One half of the housing for a toy's gear train, joined to a cover on the toy's middle plane; positions are (back, up) from the egg's axis and the floor. It holds pins of 1.5 x 16 mm, up to 0.5 mm longer, at (13.66, 37) and, centred 3.5 mm into this half, at (21.6, 21.4); a third pin must move 15 degrees upward about the first at 9.02 mm radius, starting 42 degrees below horizontal; a 2.5 mm axle turns at (18, 12.5), with a wheel hub 15.5 mm from the joint. A 14 mm square rack with 9 mm wide teeth on its back slides 25 mm on the egg's axis and lands at height 8 with up to 100 N, over a 10.4 mm spring that passes through; ribs of the shell carry the floor from below at height 6.45, 7 mm before and behind the axis; a keeper on the rack's front, 4 mm wide, 1.4 mm proud and 1 to 3 mm above the rack's foot, runs in the front wall and must hold the rack in against the spring's 4 N until the egg is closed; cover screws (2.2 x 9.5 mm, 2 mm under the head) sit at (-11.8, 41.5) and (28.2, 10.8), its 1.8 mm pegs at (-11.2, 20) and (21, 43), and a shell boss at (0, 15), 12 mm off the joint; 200,000 a year.

With the joint on the middle plane, every shaft stands square to it, so gears drop in from one side and no hole needs a slide. ABS is stiff enough, takes the screws and can serve as the bearing at these light running loads.

- The 1.52 mm pin seats hold the fixed pins upright while the gears go on. The deeper seat for the offset pin has its own pad outside.
- The moving pin gets a curved slot. Its lower end has no play, as it sets the backlash.
- The axle boss reaches out to 15.1 mm. Only its last 3 mm bear, at 2.7 mm; further in, the bore runs clear. Support close to the wheel shortens the overhang.
- The rack's back runs on a rail beside its teeth. The floor, 1.5 mm thick, is its stop.
- Outside lugs 8.5 mm long take the cover screws, and an ear takes the shell screw.

The model, in CadQuery:

```python
"""Gearbox case."""

from math import acos, atan, atan2, cos, degrees, dist, radians, sin, tan
import cadquery as cq

WALL = 1.5
RIB = 1.1
DRAFT = 0.6
SLOPE = tan(radians(DRAFT))
PLAY = 0.2  # running fits, on the diameter
PILOT_D, CLEARANCE_D = 1.8, 2.5
SCREW_GRIP = 2  # from a screw's head to the joint face
PEG_D, PEG_LENGTH = 1.8, 2
LEAD_IN = 0.3
PEG_PLAY = 0.1
WINDOW_X = 21.75
TYRE_D = 25
HUB_WIDTH = 7.7
HUB_BOSS_OUT = 2.4
TRACK = 2 * WINDOW_X
AXLE_Y, AXLE_Z = 18, TYRE_D / 2
AXLE_D = 2.5
MODULE = 0.6
PRESSURE_ANGLE = 20
SHIFT = 0.3
FIRST_TEETH, PINION_TEETH, WHEEL_TEETH = 19, 10, 21
WHEEL_FORM = (1, 1.3)
PIN_D, PIN_LENGTH, PIN_SEAT_PLAY = 1.5, 16, 0.02  # ISO 2338
PIN_END_PLAY = 0.4  # at each end; the standard lets a pin be 0.5 longer
THIRD_PIN_X = 3.5  # that pin lies toward the case, as its gear does
FIRST_R = MODULE * FIRST_TEETH / 2
MESH_2, MESH_3 = (0.4, 3.2), (3.6, 6.6)  # planes of teeth along X
GEAR_HUB_D = 4
HUB_PROUD, END_PLAY = 0.3, 0.15
CLUTCH_ANGLE, CLUTCH_SWING = -42, 15  # where the sliding gear lies about the first gear, and how far it lifts out
STROKE = 25
FLOOR_Z = 8  # inside the gearbox
RACK_SIZE = 14
RACK_TEETH_WIDTH = 9
RACK_DATUM = RACK_SIZE / 2 + WHEEL_FORM[1] * MODULE
RACK_TIP, RACK_TIP_PLAY = RACK_DATUM + WHEEL_FORM[0] * MODULE, 0.7  # in the gearbox's top opening
KEEPER_WIDTH = 4
KEEPER_HEIGHT = 2
SPRING_HOLE = 11.2


def centres(count, other):
    """The distance between two shifted gears in mesh."""
    alpha = working = radians(PRESSURE_ANGLE)
    involute = tan(alpha) - alpha + 4 * SHIFT * tan(alpha) / (count + other)
    for _ in range(100):
        working = atan(involute + working)
    return MODULE * (count + other) / 2 * cos(alpha) / cos(working)


def polar(centre, radius, angle):
    """The point at a radius and an angle about a centre."""
    return (centre[0] + radius * cos(radians(angle)), centre[1] + radius * sin(radians(angle)))


FIRST_CENTRES, STAGE_CENTRES = centres(FIRST_TEETH, PINION_TEETH), centres(WHEEL_TEETH, PINION_TEETH)
FIRST_AT = (RACK_DATUM + FIRST_R + SHIFT * MODULE, 37)
SLIDING_AT = polar(FIRST_AT, FIRST_CENTRES, CLUTCH_ANGLE)
AXLE_AT = (AXLE_Y, AXLE_Z)
SPAN = dist(SLIDING_AT, AXLE_AT)
SPAN_ANGLE = atan2(SLIDING_AT[1] - AXLE_AT[1], SLIDING_AT[0] - AXLE_AT[0])
THIRD_AT = polar(AXLE_AT, STAGE_CENTRES, degrees(SPAN_ANGLE - acos(SPAN / 2 / STAGE_CENTRES)))
BOX_INNER = RACK_SIZE / 2 + 0.2
BOX_OUTER = BOX_INNER + WALL
BOX_FRONT, BOX_BOTTOM, BOX_TOP = -BOX_OUTER - 0.05, FLOOR_Z - WALL - 0.05, 46
BOX_BACK = 31
BOX_OUTLINE = [(BOX_FRONT, BOX_BOTTOM), (21, BOX_BOTTOM), (BOX_BACK, 18), (BOX_BACK, 37.5), (21, BOX_TOP), (BOX_FRONT, BOX_TOP)]
FRONT_WALL, SLANTED_WALL = (BOX_OUTLINE[5], BOX_OUTLINE[0]), (BOX_OUTLINE[1], BOX_OUTLINE[2])
BOX_CORNER = 3
BOX_SCREWS = [(-11.8, 41.5), (28.2, 10.8)]
BOX_PEGS = [(-11.2, 20), (21, 43)]
BOX_LUG_D, BOX_LUG_LENGTH, BOX_PEG_BOSS_D = 5.4, 8.5, 4
RAIL_X, RAIL_THICKNESS = RACK_TEETH_WIDTH / 2 + 0.4, 2
AXLE_BOSS_D, BEARING_LENGTH = 5.5, 3
HUB_X = (TRACK - HUB_WIDTH) / 2
AXLE_BOSS_X = HUB_X - HUB_BOSS_OUT - 0.4
EAR_X = 12
EAR_Z = 15
EAR_WIDTH = 9
EAR_END = 15
IN_WALL = BOX_INNER + WALL / 2
PIN_END = PIN_LENGTH / 2 + PIN_END_PLAY

# where the bosses in the case meet the gears' hubs
FIRST_BOSS = MESH_3[0] + END_PLAY
SLIDING_BOSS = MESH_2[1] + END_PLAY
THIRD_BOSS = AXLE_BOSS = MESH_3[1] + HUB_PROUD + END_PLAY


def pin(centre, diameter, start, end, draft=DRAFT):
    """A round boss or core pin along Z. It has the diameter at start and narrows toward end; a negative draft widens it."""
    radius = diameter / 2
    end_radius = radius - abs(end - start) * tan(radians(draft))
    return (
        cq.Workplane("XZ", origin=(centre[0], centre[1], 0))
        .polyline([(0, start), (radius, start), (end_radius, end), (0, end)])
        .close()
        .revolve(360, (0, 0), (0, 1))
    )


def hole(centre, diameter, start, end, lead_in, draft=0):
    """The core of a hole that runs up along Z, chamfered at start."""
    return pin(centre, diameter, start, end, draft).union(
        pin(centre, diameter + 2 * lead_in, start, start + lead_in + 0.05, 45)
    )


def box_outline(inset=0):
    outline = cq.Wire.makePolygon(BOX_OUTLINE, close=True)
    outline = outline.fillet2D(BOX_CORNER, [v for v in outline.Vertices() if v.X > 0])
    return outline.offset2D(-inset, "intersection")[0] if inset else outline


def box_block(inset, depth):
    """The gearbox's outline, drafted from the joint face to a depth."""
    top = box_outline(inset + SLOPE * depth).moved(cq.Location((0, 0, depth)))
    return cq.Workplane(obj=cq.Solid.makeLoft([box_outline(inset), top], True))


def box_lug(centre, diameter, wall, height):
    """A rounded tab that stands square to one of the gearbox's walls."""
    (x, y), (next_x, next_y) = wall
    length = dist(*wall)
    way = ((y - next_y) / length, (next_x - x) / length)
    reach = (x - centre[0]) * way[0] + (y - centre[1]) * way[1] + WALL / 2
    radius = diameter / 2
    return (
        cq.Workplane(cq.Plane(origin=(*centre, 0), xDir=(*way, 0), normal=(0, 0, 1)))
        .moveTo(0, -radius)
        .lineTo(reach, -radius)
        .lineTo(reach, radius)
        .lineTo(0, radius)
        .threePointArc((-radius, 0), (0, -radius))
        .close()
        .extrude(height, taper=DRAFT)
    )


def clutch_slot(width, z):
    """The slot of the sliding gear's pin, curved about the first gear so that those two stay in mesh. Its lower end has no play: it sets the backlash to the third gear."""
    short = degrees((PLAY / 2 - PIN_SEAT_PLAY) / FIRST_CENTRES)
    start, end = CLUTCH_ANGLE + short, CLUTCH_ANGLE + CLUTCH_SWING
    middle = (start + end) / 2
    inner, outer = FIRST_CENTRES - width / 2, FIRST_CENTRES + width / 2
    start_tip = polar(polar(FIRST_AT, FIRST_CENTRES, start), width / 2, start - 90)
    end_tip = polar(polar(FIRST_AT, FIRST_CENTRES, end), width / 2, end + 90)
    return (
        cq.Workplane("XY", origin=(0, 0, z))
        .moveTo(*polar(FIRST_AT, inner, start))
        .threePointArc(start_tip, polar(FIRST_AT, outer, start))
        .threePointArc(polar(FIRST_AT, outer, middle), polar(FIRST_AT, outer, end))
        .threePointArc(end_tip, polar(FIRST_AT, inner, end))
        .threePointArc(polar(FIRST_AT, inner, middle), polar(FIRST_AT, inner, start))
        .close()
    )


def clutch_block(width, start, end, draft=DRAFT):
    """The clutch slot as a drafted block. It has the width at start and narrows toward end; a negative draft widens it."""
    end_width = width - 2 * abs(end - start) * tan(radians(draft))
    outlines = [clutch_slot(width, start).val(), clutch_slot(end_width, end).val()]
    return cq.Workplane(obj=cq.Solid.makeLoft(outlines, True))


# X runs back from the egg's axis and Y up from the floor; z = 0 is the joint face
case = box_block(0, BOX_OUTER).cut(box_block(WALL, BOX_INNER))

# the rack's way out
opening = RACK_TIP + RACK_TIP_PLAY - BOX_FRONT - WALL
case = case.cut(
    cq.Workplane("XY")
    .center(BOX_FRONT + WALL + opening / 2, BOX_TOP - WALL)
    .rect(opening, 4 * WALL)
    .extrude(BOX_INNER, taper=DRAFT)
)

# rail behind the rack
case = case.union(
    cq.Workplane("XY", origin=(BOX_INNER, FLOOR_Z - WALL / 2, RAIL_X))
    .rect(RAIL_THICKNESS, BOX_TOP - FLOOR_Z + WALL / 2 - 0.1, centered=False)
    .extrude(IN_WALL - RAIL_X)
)

# the main spring passes through the floor
case = case.cut(
    cq.Workplane("XY")
    .polyline([
        (0, BOX_BOTTOM),
        (SPRING_HOLE / 2 + 2 * LEAD_IN, BOX_BOTTOM),
        (SPRING_HOLE / 2, BOX_BOTTOM + 2 * LEAD_IN),
        (SPRING_HOLE / 2, FLOOR_Z + 1),
        (0, FLOOR_Z + 1),
    ])
    .close()
    .revolve(360, (0, 0), (0, 1))
)

for centre, boss, diameter in (
    (FIRST_AT, FIRST_BOSS, GEAR_HUB_D),
    (THIRD_AT, THIRD_BOSS, GEAR_HUB_D),
    (AXLE_AT, AXLE_BOSS, AXLE_BOSS_D - 0.2),
):
    case = case.union(pin(centre, diameter, IN_WALL, boss))
case = case.union(clutch_block(GEAR_HUB_D, IN_WALL, SLIDING_BOSS))

# pads close the pin holes from outside
pad = PIN_END + RIB - BOX_OUTER
case = case.union(clutch_slot(GEAR_HUB_D, BOX_OUTER).extrude(pad))
case = case.union(pin(FIRST_AT, GEAR_HUB_D, BOX_OUTER, BOX_OUTER + pad, draft=0))
case = case.union(pin(THIRD_AT, GEAR_HUB_D + PLAY, BOX_OUTER, THIRD_PIN_X + PIN_END + RIB))

# the axle bears close to the wheel; further in it runs clear
bearing_end = AXLE_BOSS_X - BEARING_LENGTH
case = (
    case.union(pin(AXLE_AT, AXLE_BOSS_D, BOX_OUTER, AXLE_BOSS_X))
    .cut(pin(AXLE_AT, AXLE_D + PLAY, AXLE_BOSS_X, 0, draft=0))
    .cut(pin(AXLE_AT, AXLE_D + 2 * PLAY, bearing_end, 0, draft=-DRAFT))
    .cut(pin(AXLE_AT, AXLE_D + 2 * PLAY, bearing_end, bearing_end + PLAY, draft=45))
)

# straight seats, in which the pins stand upright until the cover is on
case = case.cut(hole(FIRST_AT, PIN_D + PIN_SEAT_PLAY, FIRST_BOSS, PIN_END, LEAD_IN))
case = case.cut(hole(THIRD_AT, PIN_D + PIN_SEAT_PLAY, THIRD_BOSS, THIRD_PIN_X + PIN_END, LEAD_IN))
case = case.cut(clutch_block(PIN_D + PLAY, PIN_END, 0, draft=-DRAFT))

for centre, wall in zip(BOX_SCREWS, (FRONT_WALL, SLANTED_WALL)):
    case = case.union(box_lug(centre, BOX_LUG_D, wall, BOX_LUG_LENGTH))
case = case.union(box_lug(BOX_PEGS[0], BOX_PEG_BOSS_D, FRONT_WALL, 2 * PEG_LENGTH))
case = case.union(pin(BOX_PEGS[1], BOX_PEG_BOSS_D - 0.2, 0, IN_WALL, draft=-DRAFT))

# the way of the rack's keeper in the front wall
case = case.cut(
    cq.Workplane("XY", origin=(BOX_FRONT - 0.2, FLOOR_Z + 0.7, 0))
    .box(WALL + 1, STROKE + 1.5 * KEEPER_HEIGHT, KEEPER_WIDTH + 0.6, centered=(False, False, True))
)

# the ear that is screwed to the shell
case = case.union(
    cq.Workplane("XY", origin=(0, EAR_Z + SCREW_GRIP / 2, BOX_OUTER))
    .rect(EAR_WIDTH, SCREW_GRIP + 2 * SLOPE * (EAR_X - BOX_OUTER))
    .extrude(EAR_END - BOX_OUTER, taper=DRAFT)
)
case = case.cut(
    cq.Workplane("XZ", origin=(0, EAR_Z - 1, EAR_X + 2))
    .slot2D(4 + CLEARANCE_D, CLEARANCE_D, 90)
    .extrude(-2 * SCREW_GRIP)
)

# the cored holes in which tapping screws cut their thread
for centre in BOX_SCREWS:
    case = case.cut(hole(centre, PILOT_D, 0, BOX_LUG_LENGTH, LEAD_IN, DRAFT))
case = case.cut(hole(BOX_PEGS[0], PEG_D + PEG_PLAY, 0, 2 * PEG_LENGTH, PLAY, DRAFT))
case = case.cut(hole(BOX_PEGS[1], PEG_D + PEG_PLAY, 0, BOX_INNER, PLAY, DRAFT))

result = case
```
